First gear of a micro servo's reduction, on the motor's shaft. Heights are from the motor's mounting face.

- Shaft: 1.0 mm, plain, ending at 2.2 mm. The motor's bearing boss round it is 0.6 mm high.
- Mating wheel: 30 teeth, module 0.3, 20 degrees, profile shift −1.05, tip diameter 8.91 mm, at 5.4 mm centres. Its teeth lie between 0.95 and 1.45 mm.
- The wheel should turn at about 7,230 rpm when the motor runs at 31,000.
- Torque: 2 mN·m at stall, in both directions, without slipping on the shaft.
- A hole 4 mm across surrounds the shaft up to 0.8 mm; the pinion has to pass through it with the motor.
- Another wheel, 9.05 mm across, turns on the mating wheel's axis from 2.55 mm up.
- It runs in grease. 50,000 a year.

The speeds ask for 30:7, so the pinion has seven teeth. A seven-tooth gear at 20 degrees is undercut unless its profile is shifted by about 1 − 7/17 = 0.59, so I use 0.6. That also thickens the roots. The tip diameter is 2.94 mm, which passes the 4 mm hole with half a millimetre all round.

The root circle is 1.71 mm, which leaves 0.36 mm of wall over the shaft. That is enough for a light press: the bore is 0.99 mm, 0.01 mm tight. No flat or glue is needed for 2 mN·m.

It is 1.5 mm long, three times the wheel's face, to give the press more grip. Pushed on flush with the shaft's end, it clears the bearing boss by 0.1 mm.

Brass C360 turns and hobs quickly, and the teeth carry only about 2 N. The blank is turned and drilled, the bore is sized with a round broach, and the teeth are hobbed from end to end.

CAD program (OpenSCAD, mm):

```openscad
// Motor pinion. Its lower end is at z = 0, which is 0.7 mm above the motor's mounting face.

$fn = 96;
eps = 0.01;

MOTOR_SHAFT_D = 1.0;
MODULE = 0.3;
PRESSURE_ANGLE = 20;
count = 7;
shift = 0.6;
tip_d = 2.94;
BACKLASH = 0.01;  // off each gear's teeth
LIGHT_PRESS = 0.01;
MOTOR_PINION_L = 1.5;
MOTOR_PINION_BORE = MOTOR_SHAFT_D - LIGHT_PRESS;

pitch_r = MODULE * count / 2;
base_r = pitch_r * cos(PRESSURE_ANGLE);
root_r = MODULE * (count - 2.5 + 2 * shift) / 2;
tip_r = tip_d / 2;
foot_r = max(base_r, root_r);
step = 360 / count;
arc_steps = 12;

function polar(r, angle) = r * [cos(angle), sin(angle)];

// Half the angle that a tooth takes up at this radius.
function half_tooth(r) =
    let (
        thickness = MODULE * (PI / 2 + 2 * shift * tan(PRESSURE_ANGLE)) - BACKLASH,
        slope = acos(min(base_r / r, 1))
    )
    (thickness / (2 * pitch_r) + tan(PRESSURE_ANGLE) - tan(slope)) * 180 / PI
        - PRESSURE_ANGLE + slope;

function flank(r, side) = polar(r, side * half_tooth(r));

// Points on the arc from a through b to c, less than half a turn.
function arc(a, b, c) =
    let (
        u = b - a,
        v = c - a,
        centre = a + [v.y * (u * u) - u.y * (v * v), u.x * (v * v) - v.x * (u * u)] / (2 * cross(u, v)),
        p = a - centre,
        q = c - centre,
        sweep = atan2(cross(p, q), p * q)
    )
    [for (i = [0:arc_steps])
        let (t = sweep * i / arc_steps)
        centre + p * cos(t) + [-p.y, p.x] * sin(t)];

// One tooth on +x, and the root up to the next tooth.
function tooth() =
    let (
        mid_r = (foot_r + tip_r) / 2,
        tip_a = half_tooth(tip_r),
        root_a = half_tooth(root_r)
    )
    concat(
        arc(flank(foot_r, -1), flank(mid_r, -1), flank(tip_r, -1)),
        [for (i = [1:3]) polar(tip_r, tip_a * (i / 2 - 1))],
        arc(flank(tip_r, 1), flank(mid_r, 1), flank(foot_r, 1)),
        [for (i = [0:arc_steps]) polar(root_r, root_a + (step - 2 * root_a) * i / arc_steps)]
    );

function turned(p, angle) =
    [p.x * cos(angle) - p.y * sin(angle), p.x * sin(angle) + p.y * cos(angle)];

// Involute teeth, the first on +x.
module toothed_outline() {
    points = tooth();
    // The tip's last point is also the start of the second flank.
    skip = arc_steps + 3;
    polygon([
        for (k = [0:count - 1])
            for (i = [0:len(points) - 1])
                if (i != skip) turned(points[i], k * step)
    ]);
}

difference() {
    linear_extrude(MOTOR_PINION_L)
        toothed_outline();
    translate([0, 0, -eps])
        cylinder(d = MOTOR_PINION_BORE, h = MOTOR_PINION_L + 2 * eps);
}
```
